Swivel for the plate that holds the tube's tail in a hand bender. Distances run from the face of the die's boss.

- Into the boss: a bore of 15 mm, 15 mm deep, then an M10 thread to 35 mm.
- Out of the boss: a plate 9 mm thick with a 15 mm hole, which must stay free to turn by hand.
- Over the plate: a wave washer, 15.2 mm bore and 22 mm outside, which must be held at a height of 0.9 mm.
- Load: 7.6 kN sideways, centred 7 mm outside the face.
- It must not work loose as the plate is swung up and down, several dozen times a day.
- It is fitted with an ordinary spanner. Yearly need: 3,000.

A plain M10 screw would take the side load on its thread, so a shoulder carries it instead. The shoulder is 14.95 mm in diameter and 24.9 mm long: 15 mm sunk in the boss, 9 mm for the plate and 0.9 mm for the washer. It bottoms in the bore, so tightening the bolt does not clamp the plate.

At the boss's face the bending moment is 7.6 kN x 7 mm = 53 N m, which gives 162 MPa in the shoulder. At 35 N m the thread pulls with about 17.5 kN, or 366 MPa in the 7.8 mm relief. Both suit 42CrMo4 bar as sold, at about 30 HRC, with no further heat treatment.

I turn it from hexagon bar, 22 mm across flats, so the head needs no milling and covers the washer. The head is 5 mm high. The threaded end is 17 mm long, including a 3 mm relief under the shoulder so that it screws fully home. The finish is black.

CAD program (CadQuery, mm):

```python
"""Eye bolt. Z = 0 is the shoulder's inner end, on the bore's floor, 15 mm inside the boss's face; +Z points out of the boss."""

from math import cos, radians, tan
import cadquery as cq

DRAFT = 2
LUG_SEAT_D, LUG_SEAT_L = 15, 15  # the bolt's shoulder is sunk here and carries the tube's pull
LUG_THREAD = 10
EYE_T = 9
WAVE_H = 0.9
BOLT_AF, BOLT_HEAD_H = 22, 5
BOLT_SHOULDER_D, BOLT_SHOULDER_L, BOLT_THREAD_L = LUG_SEAT_D - 0.05, LUG_SEAT_L + EYE_T + WAVE_H, 17  # tightened to 35 N m
BOLT_RELIEF_D, RELIEF_W = 7.8, 3


def run(height, angle=DRAFT):
    """How far a sloping wall moves over a height."""
    return height * tan(radians(angle))


top, thread, relief = BOLT_SHOULDER_L + BOLT_HEAD_H, LUG_THREAD / 2, BOLT_RELIEF_D / 2
hexagon = cq.Workplane("XY").polygon(6, BOLT_AF / cos(radians(30))).extrude(2 * top, both=True)
bolt = (
    cq.Workplane("XZ")
    .polyline([
        (0, -BOLT_THREAD_L), (relief, -BOLT_THREAD_L), (thread, thread - relief - BOLT_THREAD_L), (thread, -RELIEF_W),
        (relief, -RELIEF_W), (relief, 0), (BOLT_SHOULDER_D / 2, 0), (BOLT_SHOULDER_D / 2, BOLT_SHOULDER_L),
        (BOLT_AF / 2 + 2, BOLT_SHOULDER_L), (BOLT_AF / 2 + 2, top - run(2.5, 30)), (BOLT_AF / 2 - 0.5, top), (0, top),
    ])
    .close()
    .revolve(360, (0, 0, 0), (0, 1, 0))
    .intersect(hexagon)
)

result = bolt
```
